Staff open this cover to reach the batteries and fuses of a serving robot. It closes an opening in the back of a painted bell skirt, 210 mm wide and narrowing to about 180 mm at its top, from 66 to 386 mm above the floor.

The skirt is moulded in nylon (PA6) and is oval in plan. Half its width and the distance of its back behind the wheel axis are:

| Height | Half width | Back |
|---|---|---|
| 70 | 413 | 371 |
| 150 | 406 | 365 |
| 250 | 389 | 350 |
| 350 | 365 | 330 |
| 450 | 335 | 306 |

The oval's middle lies on the wheel axis at 70, and 4, 10, 17 and 23 mm behind it at the other heights.

Six M6 threads sit in the skirt, square to its surface, 121 mm either side of the middle at heights of 91, 226 and 361. Nothing may reach inward, since the batteries pass close to the sill. A charging socket and a switch lie further round, more than 170 mm from the middle.

It carries only itself, but trolleys and shoes will hit it, and it gets wiped with wet cloths. 200 a year.

The skirt curves both ways here, so a flat or simply rolled sheet would gape. I vacuum-form 3 mm ABS to the skirt's own surface, with 0.15 mm between the two. The form is shallow and releases straight off, and one cheap tool suits 200 a year.

The cover lies wholly on the outside, so the opening stays free for the batteries. At 270 × 348 mm it overlaps the opening by at least 30 mm at each side, about 10 mm at the top and 14 mm at the bottom. The sides are wider because the screws stand there: the middles of their holes lie at least 16 mm outside the opening and 14 mm inside the cover's edge, which leaves room for the washers.

The six holes are 9 mm for M6, with 18 mm washers under the heads, and are drilled square to the surface, so that the washers sit flat. The usual 6.6 mm would be too tight: the nylon skirt takes up moisture and swells by about 0.6%, which moves the corner threads, 183 mm from the middle, by 1.1 mm, and such holes give only 0.3 mm each way. At 9 mm they give 1.5 mm. The corners have a 25 mm radius, which leaves no point for a shoe or cloth to catch.

The model, in CadQuery:

```python
"""Hatch. Its origin lies on the skirt's surface in the middle of the back, 226 above the floor; z points outward, square to the surface, and y up along it."""

import math
import cadquery as cq

BOND = 0.15
SKIRT_ROWS = [
    (15, 0, 413, 0, 372, 372, 2), (70, 0, 413, 0, 371, 371, 2), (150, 0, 406, 4, 361, 361, 2), (250, 0, 389, 10, 340, 340, 2),
    (350, 0, 365, 17, 313, 313, 2), (450, 0, 335, 23, 283, 283, 2), (550, 0, 297, 27, 248, 248, 2), (650, 0, 251, 29, 207, 207, 2),
    (750, 0, 190, 30, 156, 156, 2), (836, 0, 122, 30, 103, 103, 2), (856, 0, 105, 30, 90, 90, 2)]
HATCH_Z = 226
HATCH_SIZE = (270, 348, 25)
HATCH_WALL = 3
HATCH_SCREW_ROWS = [(-135, 17), (0, 18), (135, 19.5)]  # rise from its middle, turn to either side
HATCH_HOLE = 9  # for M6 under 18 mm washers; leaves the nylon skirt room to swell


def between(rows):
    """The section at any share of the way along the rows, on curves that pass through them without overshoot."""
    steps = [math.hypot(b[0] - a[0], max(abs(b[1] - a[1]) + abs(b[2] - a[2]), abs(b[4] - a[4]))) for a, b in zip(rows, rows[1:])]
    run = [0]
    for step in steps:
        run.append(run[-1] + step)
    rates = [[(v - u) / h for u, v in zip(a, b)] for a, b, h in zip(rows, rows[1:], steps)]
    slopes = [rates[0], *([2 * p * q / (p + q) if p * q > 0 else 0 for p, q in zip(a, b)] for a, b in zip(rates, rates[1:])), rates[-1]]

    def row(share):
        k = min(max(sum(r <= share * run[-1] for r in run) - 1, 0), len(steps) - 1)
        h = steps[k]
        t = (share * run[-1] - run[k]) / h
        return [(1 + 2 * t) * (1 - t) ** 2 * a + t * (1 - t) ** 2 * h * p + t * t * (3 - 2 * t) * b + t * t * (t - 1) * h * q
                for a, b, p, q in zip(rows[k], rows[k + 1], slopes[k], slopes[k + 1])]
    return row


def surface(rows):
    """Gives spot(share, turn, depth): the point that lies depth under the skin."""
    row = between(rows)

    def skin(share, turn):
        z, x, half, y, front, back, fullness = row(share)
        c, s = math.cos(math.radians(turn)), math.sin(math.radians(turn))
        r = (abs(c) ** fullness + abs(s) ** fullness) ** (-1 / fullness)
        return cq.Vector(x + half * r * c, y + (back if s > 0 else front) * r * s, z)

    def spot(share, turn, depth=0):
        outward = (skin(share, turn + 0.5) - skin(share, turn - 0.5)).cross(skin(share + 0.004, turn) - skin(share - 0.004, turn))
        return skin(share, turn) - outward.normalized() * depth
    return spot


def lofted(spot, depth=0, seam=90, sections=24, points=24):
    """The solid that lies depth under a skin; its flat ends are cut off later. seam: the turn at which its face closes."""
    wires = []
    for i in range(sections):
        ring = [spot(i / (sections - 1), seam + 360 * k / points, depth) for k in range(points)]
        if i in (0, sections - 1):
            level = sum(p.z for p in ring) / points
            ring = [cq.Vector(p.x, p.y, level) for p in ring]
        edge = cq.Edge.makeSpline(ring, periodic=True, parameters=list(range(points + 1)))
        wires.append(cq.Wire.assembleEdges([edge]))
    return cq.Solid.makeLoft(wires)


def site(spot, z, turn):
    """The place on a skin at height z, with its own z pointing outward and its x level."""
    low, high = 0, 1
    while high - low > 1e-7:
        share = (low + high) / 2
        low, high = (share, high) if spot(share, turn).z < z else (low, share)
    outward = spot(share, turn) - spot(share, turn, 1)
    return cq.Location(cq.Plane(spot(share, turn), cq.Vector(0, 0, 1).cross(outward), outward))


SKIRT = surface(SKIRT_ROWS)
SIDES = (1, -1)
HATCH = site(SKIRT, HATCH_Z, 90)
HATCH_SCREWS = [site(SKIRT, HATCH_Z + rise, 90 + side * turn) for rise, turn in HATCH_SCREW_ROWS for side in SIDES]


def drill(body, places, diameter, depth):
    """Holes along z of each place, depth to either side of it."""
    for place in places:
        body = body.cut(cq.Workplane(cq.Plane(place)).cylinder(2 * depth, diameter / 2))
    return body


def prism(width, height, corner, depth=200):
    return cq.Workplane("XY").rect(width, height).extrude(depth).edges("|Z").fillet(corner)


to_hatch = HATCH.inverse
patch = prism(*HATCH_SIZE).translate((0, 0, -80))
hatch = (
    patch
    .intersect(cq.Workplane(obj=lofted(SKIRT, -HATCH_WALL - BOND, -90, 18).moved(to_hatch)))
    .cut(cq.Workplane(obj=lofted(SKIRT, -BOND, -90, 18).moved(to_hatch)))
)

result = drill(hatch, [to_hatch * screw for screw in HATCH_SCREWS], HATCH_HOLE, 12)
```
